- Steadies the noses of six small linear servos in a bench manipulator. Their tails are held elsewhere and take the thrust.
- Datum: the unit's axis, 31 mm above the bench; angles from the top.
- Noses: 7.5 mm square tubes with 0.6 mm corners, in pairs at 0°, 120° and 240°. Each stands 13.5 mm out and 5.7 mm to either side of its pair's centreline.
- The noses stand 9 mm proud of the servo bodies, whose shoulders bear on the rear face. Moving arms come to 10.4 mm ahead of those shoulders.
- Three M4 rods on a 21.5 mm radius at 60°, 180° and 300°, each with a nut in front, only finger-tight, as nothing backs the plate at the rods.
- Four cords pass within 5.5 mm of the axis and must touch nothing.
- Side load: 2 N per nose, 7 N if a servo stalls.
- Dry laboratory; 5 a year.

The plate only locates; a few newtons sideways are all it sees. Cast acrylic, 4 mm thick, laser-cut, does that without tooling, and all its features lie in one flat outline.

The outline is a hexagon, 60 mm across flats, with one flat down. Half of that is 30 mm, so the plate hangs 1 mm clear of the bench and can't lift the frame off its feet. The corners have a 2 mm radius.

Each nose gets a 7.7 mm square window, 0.1 mm of play a side, with 3.7 mm of web left between the two windows of a pair. The rods pass through 4.3 mm holes, 6.3 mm from the nearest edge.

A 12 mm hole in the middle clears the cords by about 0.5 mm and leaves 3.9 mm to the windows. At 4 mm the plate leaves 5 mm of each tube standing out in front.

CAD program (FreeCAD, mm):

```python
"""Front plate."""

import math
import FreeCAD as App
import Part
from FreeCAD import Vector

PLATE_FLATS, PLATE_THICK, PLATE_CORNER = 60, 4, 2
TIE_HOLE = 4.3
TIE_RADIUS = 21.5
TIE_ANGLES = (-60, 60, 180)
FRONT_WINDOW = 12
SEAT_PLAY = 0.2
PAIR_ANGLES = (0, 120, 240)
SEATS = [(angle, side) for angle in PAIR_ANGLES for side in (-1, 1)]
SERVO_RADIUS, SERVO_SPACING = 13.5, 11.4
TUBE_SIDE = 7.5
TUBE_CORNER = 0.6


def round_axis(radius, angle):
    """A place in the plate, at an angle from the top (+y) toward -x."""
    return Vector(-radius * math.sin(math.radians(angle)), radius * math.cos(math.radians(angle)), 0)


def seat(angle, side, radius=SERVO_RADIUS):
    turn = App.Placement(Vector(0, 0, 0), App.Rotation(Vector(0, 0, 1), angle))
    return turn * App.Placement(Vector(-side * SERVO_SPACING / 2, radius, 0), App.Rotation())


def round_corners(prism, radius):
    """Round the upright edges of a prism."""
    upright = [e for e in prism.Edges if e.BoundBox.ZLength > PLATE_THICK / 2]
    return prism.makeFillet(radius, upright)


LEG_SERVOS = [seat(*s) for s in SEATS]
TIE_PLACES = [round_axis(TIE_RADIUS, angle) for angle in TIE_ANGLES]


def nose_plate(servos):
    """A hexagon with a hole for each tie rod and a window for each servo's nose."""
    corner_radius = PLATE_FLATS / 2 / math.cos(math.radians(30))
    corners = [round_axis(corner_radius, angle) for angle in range(-90, 270, 60)]
    hexagon = Part.Face(Part.makePolygon(corners + corners[:1]))
    blank = round_corners(hexagon.extrude(Vector(0, 0, PLATE_THICK)), PLATE_CORNER)

    holes = [Part.makeCylinder(TIE_HOLE / 2, PLATE_THICK, place) for place in TIE_PLACES]

    side = TUBE_SIDE + SEAT_PLAY
    window = round_corners(Part.makeBox(side, side, PLATE_THICK, Vector(-side / 2, -side / 2, 0)), TUBE_CORNER)
    windows = [window.transformed(servo.toMatrix()) for servo in servos]
    return blank.cut(holes + windows)


plate = nose_plate(LEG_SERVOS)
plate = plate.cut(Part.makeCylinder(FRONT_WINDOW / 2, PLATE_THICK))

result = plate
Part.show(result)
```
